Close the service opening in the back wall of a bioprinter's clean chamber. Technicians reach hoses and leads through it.

Measured from the middle of the opening's lower edge:
- The opening is 64 mm wide and 124 high.
- The wall has two M3 threads, 41 mm to each side and 84 mm up.
- The chamber floor lies 31 mm below.
- With the print heads raised, the plate that carries them ends 105 mm up; a screwdriver comes in from the front below its edge.
- The raised heads reach lower than that plate, about 160 mm in front of the wall: the syringe's needle ends 72 mm up, 50 mm to the right, and the hot nozzle 102 mm up, 50 mm to the left.
- Five cable looms hang loose in front of the wall, 26 to 65 mm to the right. The thickest hangs 4.9 mm off the wall and half covers the right screw.

The chamber is about 10 Pa above the room. Some leakage at the edge is allowed. The surface is wiped with disinfectant and lit by germicidal lamps. 100 a year.

At 10 Pa the load is under 0.2 N, so the panel only has to lie flat and cover the opening well. It is a plain laser-cut blank of 1.9 mm aluminium, 98 x 174 mm, with no bends.

It overlaps the opening by 17 mm at each side, 30 below and 20 above. The wide lap takes the place of a gasket, since a little leakage is allowed. The lower edge ends 1 mm above the floor.

Two 3.4 mm holes match the wall's threads. They lie below the heads' raised plate, so the panel comes off without dismantling anything. Needle and nozzle hang beside the screwdriver's way, though: first let the nozzle cool and click the syringe out, then push the looms aside by hand. The screws need low button heads, 1.65 mm high, which stay 1.3 mm clear of the thickest loom. The corners are rounded to 2 mm. With no threads or earth points to mask, the piece is powder-coated all over.

The model, in build123d:

```python
"""Service panel. Heights count from the bench: the opening's lower edge lies at z = 196. The face on the wall lies at y = 0."""

from build123d import *

SHEET_2 = 1.9
CLEAR = {2.5: 2.9, 3: 3.4, 4: 4.5, 5: 5.5, 6: 6.6}
RIGHT = (1, 0, 0)
FRONT = (0, -1, 0)
FLOOR_TOP = 165
PANEL_W, PANEL_Z, PANEL_SCREWS = 98, (FLOOR_TOP + 1, 340), [(x, 280) for x in (-41, 41)]  # the screws lie 21 mm below the heads' raised plate


def facing_front(y):
    """The plane of x and z at y; it extrudes toward the front."""
    return Plane((0, y, 0), x_dir=RIGHT, z_dir=FRONT)


def patch(a0, a1, b0, b1, corner=0, mode=Mode.ADD):
    with Locations(((a0 + a1) / 2, (b0 + b1) / 2)):
        RectangleRounded(a1 - a0, b1 - b0, corner, mode=mode) if corner else Rectangle(a1 - a0, b1 - b0, mode=mode)


with BuildPart() as panel:
    with BuildSketch(facing_front(0)):
        patch(-PANEL_W / 2, PANEL_W / 2, *PANEL_Z, 2)
        with Locations(*PANEL_SCREWS):
            Circle(CLEAR[3] / 2, mode=Mode.SUBTRACT)
    extrude(amount=SHEET_2)

result = panel.part
```
